The motor of a small aircraft sits in its tail cone and comes out through a hatch on the right. This part backs the edge of that opening and gives the hatch something to screw to.

Datum: x aft from the nose, y right, z up from the motor axis.

- Tail cone: 1 mm polycarbonate skin in two halves that meet at y 0. Outside half width is about 35 mm at x 985 and 29 mm at x 1068.
- Opening, right half only: x 985 to 1068, from z 10 down to the belly seam.
- The hatch lies flush with the skin. Two 2.2 mm tapping screws hold it, at (x 989.5, z -19) and (x 1063, z -17).
- The motor's body, 35 mm across and 42 mm long, must pass, with the shaft that stands 36 mm out of its aft end.
- Three motor leads need a tie point at x 1046, z 5, clear of the bell, which turns at 17.5 mm radius.
- Warm air, vibration.
- Quantity: 300 a year.

A doubly curved frame with bosses and a cable bridge, 300 times a year, is work for powder printing in PA12. The nylon takes tapping screws and the motor's warmth.

The frame is 1.35 mm thick and follows the inside of the skin with a 0.15 mm glue line. It reaches 5 mm past the opening all round, which is the bonding land. At the belly it runs 5 mm across the seam, so it also ties the two skin halves together where the opening has weakened them.

The window is 64 x 38 mm and turned to face down and to the right, the way the motor comes out. It leaves 1.5 mm on each side of the 35 mm body, except at the cable bridge, whose lower corner stands 1.9 mm into the window: there, with the leads untied, the body passes with 1.1 mm in all. With its shaft the motor is 78 mm long, more than the window, so it is slid forward until the shaft is free, then tilted and drawn out bell first. The ledge that remains at the two ends is 9 to 10 mm wide and carries the hatch and its screws. Each screw has a 6 mm boss with a 1.7 mm pilot hole.

The bridge for the cable tie stands inward from the upper edge. Its inner face is 7 mm clear of the turning bell.

The part in CadQuery (millimetres):

```python
"""Motor coaming."""

import math
import cadquery as cq

LEFT, RIGHT = SIDES = -1, 1
BOND = 0.15
PILOT = 1.7
HULL = [
    (0, 0, 6, 6, 6, 2, 2),
    (6, 18, -15, 24, 5, 2, 2),
    (24, 35, -40, 37, 3, 2.1, 2.1),
    (55, 50, -67, 49, 2, 2.2, 2.2),
    (105, 62, -84, 62, 3, 2.4, 2.6),
    (160, 67, -86, 70, 6, 2.5, 2.9),
    (240, 68, -86, 75, 10, 2.7, 3),
    (340, 68, -86, 72, 10, 3, 3),
    (420, 66, -86, 68, 8, 3, 3),
    (475, 63, -84, 65, 6, 2.9, 2.8),
    (526, 57, -72, 60, 4, 2.7, 2.6),
    (590, 49, -51, 54, 3, 2.4, 2.3),
    (680, 43, -41, 48, 3, 2.2, 2.1),
    (800, 40, -38, 43, 2, 2.1, 2),
    (920, 38, -36, 40, 2, 2, 2),
    (1020, 33, -32, 35, 1, 2, 2),
    (1065, 29, -29, 29, 0, 2, 2),
    (1100, 23, -23, 23, 0, 2, 2),
]
HULL_END, HULL_WALL = HULL[-1][0], 1.0
LINING, COAMING = HULL_WALL + BOND, 2.5  # depths under the skin between which the hatch ledges lie
DRAFT = math.tan(math.radians(2))  # the shells part on the centre plane
MOTOR_OPENING = [(985, -50), (1068, 10)]  # opposite corners, in the right shell only
OPENING_R = 6
LEDGE = 5  # width of the ledge round the opening
MOTOR_HATCH_SCREWS = [(989.5, -19), (1063, -17)]  # x, z
LEAD_BRIDGE = (1046, 24.5, 5)  # where the motor's leads are tied, clear of its bell
MOTOR_D = 35


def hull_row(x):
    """The fuselage row at x, on curves that pass through HULL without overshoot and round off at the nose."""
    knots, u = [math.sqrt(r[0]) for r in HULL], math.sqrt(min(max(x, 0), HULL_END))
    k = min(sum(u >= v for v in knots), len(knots) - 1) - 1
    h = knots[k + 1] - knots[k]
    t = (u - knots[k]) / h

    def slope(j, i):
        p, q = ((HULL[m + 1][i] - HULL[m][i]) / (knots[m + 1] - knots[m]) for m in (max(j - 1, 0), min(j, len(HULL) - 2)))
        return 2 * p * q / (p + q) if p * q > 0 else 0

    return [(1 + 2 * t) * (1 - t) ** 2 * HULL[k][i] + t * (1 - t) ** 2 * h * slope(k, i)
            + t * t * (3 - 2 * t) * HULL[k + 1][i] + t * t * (t - 1) * h * slope(k + 1, i) for i in range(1, 7)]


def hull_at(x, inset):
    """The same row, a wall's thickness inside the skin."""
    near = [(hull_row(x + inset * math.sin(a)), inset * math.cos(a)) for a in (math.radians(d) for d in range(-90, 91, 5))]
    return (min(r[0] - d for r, d in near), max(r[1] + d for r, d in near), min(r[2] - d for r, d in near), *hull_row(x)[3:])


def hull_z(x, y, way=1):
    """Height of the back (way 1) or of the belly (way -1) at a point of the plan."""
    half, bottom, top, mid, above, below = hull_row(x)
    high, n = (top - mid, above) if way > 0 else (mid - bottom, below)
    return mid + way * (high - DRAFT * abs(y)) * max(1 - (abs(y) / half) ** n, 0) ** (1 / n)


def hull_y(x, z):
    """Half width of the fuselage at a point of the side view."""
    row = hull_row(x)
    low, high, way = 0, row[0], 1 if z > row[3] else -1
    for _ in range(24):
        y = (low + high) / 2
        low, high = (y, high) if way * (hull_z(x, y, way) - z) > 0 else (low, y)
    return low


def hull_curve(x, inset, side):
    """One side of the section at x, from crown to belly."""
    half, bottom, top, mid, above, below = hull_at(x, inset)
    points = []
    for k in range(17):
        s, c = math.sin(k * math.pi / 16) * (0 < k < 16), math.cos(k * math.pi / 16)
        high, n = (top - mid, above) if c > 0 else (mid - bottom, below)
        r = (s ** n + abs(c) ** n) ** (-1 / n)
        points.append(cq.Vector(x, side * half * r * s, mid + (high - DRAFT * half * r * s) * r * c))
    leads = [cq.Vector(0, way * side, -DRAFT) * (half * math.pi / 16) for way in (1, -1)]
    return cq.Edge.makeSpline(points, tangents=leads, parameters=list(range(17)), scale=False)


def hull_stations(inset):
    return [inset + d for d in (0.1, 1, 3, 7, 13, 22, 34, 50, 70)] + list(range(95, 700, 30)) + list(range(735, 1020, 40)) + [1045, 1075, HULL_END]


def hull(inset):
    """The room inside a fuselage wall of that thickness, as one solid."""
    return cq.Solid.makeLoft([cq.Wire.assembleEdges([hull_curve(x, inset, side) for side in SIDES]) for x in hull_stations(inset)])


def on_side(x, z):
    """A workplane on the fuselage's right side, square to it."""
    way = (hull_y(x - 1, z) - hull_y(x + 1, z), 2, hull_y(x, z - 1) - hull_y(x, z + 1))
    return cq.Workplane(cq.Plane(origin=(x, hull_y(x, z), z), normal=way))


x, y, z = LEAD_BRIDGE
bridge = (
    cq.Workplane("XY", origin=(x, y, z))
    .box(7, 40 - y, 4, centered=(True, False, True))
    .cut(cq.Workplane("XY", origin=(x, y + 1.2, z)).box(3.6, 40 - y, 4, centered=(True, False, True)))
    .intersect(cq.Workplane(obj=hull(2)))
)

(x0, z0), (x1, z1) = MOTOR_OPENING
motor = (
    cq.Workplane("XY")
    .box(64, MOTOR_D + 3, 100, centered=(True, True, False))
    .edges("|Z")
    .fillet(4)
    .translate((1026, 0, 0))
    .rotate((0, 0, 0), (1, 0, 0), -127)
)
coaming = (
    cq.Workplane("XZ", origin=((x0 + x1) / 2, -5, (z0 + z1) / 2))
    .rect(x1 - x0 + 2 * LEDGE, z1 - z0 + 2 * LEDGE)
    .extrude(-55)
    .edges("|Y")
    .fillet(OPENING_R + LEDGE)
    .intersect(cq.Workplane(obj=hull(LINING)))
    .cut(cq.Workplane(obj=hull(COAMING)))
    .cut(motor)  # the motor passes
    .union(bridge)
)

# bosses under the ledge for tapping screws
for screw in MOTOR_HATCH_SCREWS:
    place = on_side(*screw)
    boss = place.workplane(offset=-7).circle(6 / 2).extrude(7 - 2.2)
    pilot = place.workplane(offset=-10).circle(PILOT / 2).extrude(10)
    coaming = coaming.union(boss).cut(pilot)

result = coaming
```
